We need a conductor that feeds one line to four outlet contacts in a power strip. It carries 16 A, at no more than 5 A/mm². Coordinates are in mm from the outlet group's centre; z points to the outlets.

- Contact tails, a pair 4.4 x 1.3, come through from +z at (-61, -15), (-35, 1) and (-13, -15), long side along x, and at (-97, -8.4), long side along y. They are staked and soldered behind.
- The supply wire's M4 ring lug is screwed on from behind at (-83, -9.5), at 1.2 Nm. The outlets' backs are 1.8 above the strip.
- An earth strip 4.4 wide lies in the same plane, centred on (-103, 0), (-77, 0), (-72, -8), (-53, -8), (-43, 8), (-29, 8), (-19, -8), (-5, -8). Keep 2 mm from it.
- A plastic blade, 14 x 3, passes at (-36.8, -15).

24,000 a year, at 60 °C ambient.

The contacts are not in line and a plastic blade stands between them, so the strip zigzags beside the earth strip at a constant gap of 2.6 mm. It stays flat and is stamped in a progressive die from 1.2 mm copper, then tapped and tinned.

The run is 4.4 mm wide: 16 / (4.4 x 1.2) = 3.0 A/mm². The narrowest places are beside the 4.8 x 1.5 mm slots, where 2.9 mm of width remains and the density is 4.6 A/mm². The web on each side of a slot is 1.45 mm, more than the sheet's thickness. At the slots' ends it is least at the turned slot, with 1.2 mm, just the sheet's thickness. The punch leaves both sound.

At the lug and the turned slot the strip widens to a 9.4 mm pad. An M4 thread in 1.2 mm copper would have under two turns. The hole is therefore drawn into a collar 2.3 mm deep. It rises 1.1 mm toward the outlets, inside the 1.8 mm there, and leaves the rear face flat for the lug.

CAD program (CadQuery, mm):

```python
"""Near strip."""

import cadquery as cq

T = 1.2
COLLAR_H = 1.1
PLAY = 0.2
C13_PITCH, C13_SHIFT, C13_ROW = 48, 11.2, 8
C13_PINS = [(-2, -7), (2, 0), (-2, 7)]
C19_X = 101
BANK_C13 = [
    cq.Location((-C13_PITCH - C13_SHIFT, -C13_ROW, 0)),
    cq.Location((-C13_PITCH + C13_SHIFT, C13_ROW, 0), (0, 0, 1), 180),
    cq.Location((-C13_SHIFT, -C13_ROW, 0)),
]
BANK_C19 = cq.Location((-C19_X, 0, 0), (0, 0, 1), 180)
C13_LEAF, C19_LEAF = (4.8, 0.95), (7.2, 0.9)  # width and throat of the contacts' leaves; only the width counts here
TAIL_W = 4.4
TAIL_SLOT = (4.8, 1.5)
C19_SEAT = cq.Location((-4, 7, 0), (0, 0, 1), 90)  # from the outlet's centre; 0.5 outside the plug's blade
BUS_T = 1.2
BUS_R = 0.8
BUS_W = 4.4
BUS_PITCH = 7
BUS_RUN = 5
LIVE_X, LIVE_PAD, PAD_W = (-99.2, -9.2), -79, 9.4
LIVE_FEED = (-83, -BUS_PITCH - (PAD_W - BUS_W) / 2)
FEED_D = 4
ZIGZAG = [
    (-1.5 * C13_PITCH - BUS_RUN, 0),
    (-1.5 * C13_PITCH, -C13_ROW),
    (-C13_PITCH - BUS_RUN, -C13_ROW),
    (-C13_PITCH + BUS_RUN, C13_ROW),
    (-C13_PITCH / 2 - BUS_RUN, C13_ROW),
    (-C13_PITCH / 2 + BUS_RUN, -C13_ROW),
]


def beside(path, d):
    """The path moved d to its left, with mitred corners."""
    points = [cq.Vector(x, y, 0) for x, y in path]
    lefts = [cq.Vector(a.y - b.y, b.x - a.x, 0).normalized() for a, b in zip(points, points[1:])]
    lefts = [lefts[0], *lefts, lefts[-1]]
    return [(at + (m + n) * (d / (1 + m.dot(n)))).toTuple()[:2] for at, m, n in zip(points, lefts, lefts[1:])]


def live_outline():
    path, pad = [(LIVE_X[0], 0), *ZIGZAG, (LIVE_X[1], -C13_ROW)], LIVE_FEED[1] - PAD_W / 2
    inner, outer = (beside(path, -(BUS_PITCH + s * BUS_W / 2)) for s in (-1, 1))
    # the near pad runs into the first slant
    return [(LIVE_X[0], pad), (LIVE_PAD, pad), *outer[2:], *inner[::-1]]


C13_TAILS = [
    at * cq.Location((x + (C13_LEAF[0] - TAIL_W) / 2, y, 0))
    for at, (x, y) in zip(BANK_C13, (C13_PINS[0], C13_PINS[2], C13_PINS[0]))
]
C19_TAIL = BANK_C19 * C19_SEAT * cq.Location(((C19_LEAF[0] - TAIL_W) / 2, 0, 0))

strip = cq.Workplane("XY").polyline(live_outline()).close().extrude(BUS_T).edges("|Z").fillet(BUS_R)

slot = cq.Workplane("XY").rect(*TAIL_SLOT).extrude(BUS_T).edges("|Z").fillet(PLAY)
for tail in [*C13_TAILS, C19_TAIL]:
    strip = strip.cut(cq.Workplane(obj=slot.val().moved(tail)))

feed = cq.Workplane("XY", origin=(*LIVE_FEED, 0))
collar = feed.circle((FEED_D + BUS_T) / 2).extrude(BUS_T + COLLAR_H)
bore = feed.circle(FEED_D / 2).extrude(BUS_T + COLLAR_H)

result = strip.union(collar).cut(bore)
```
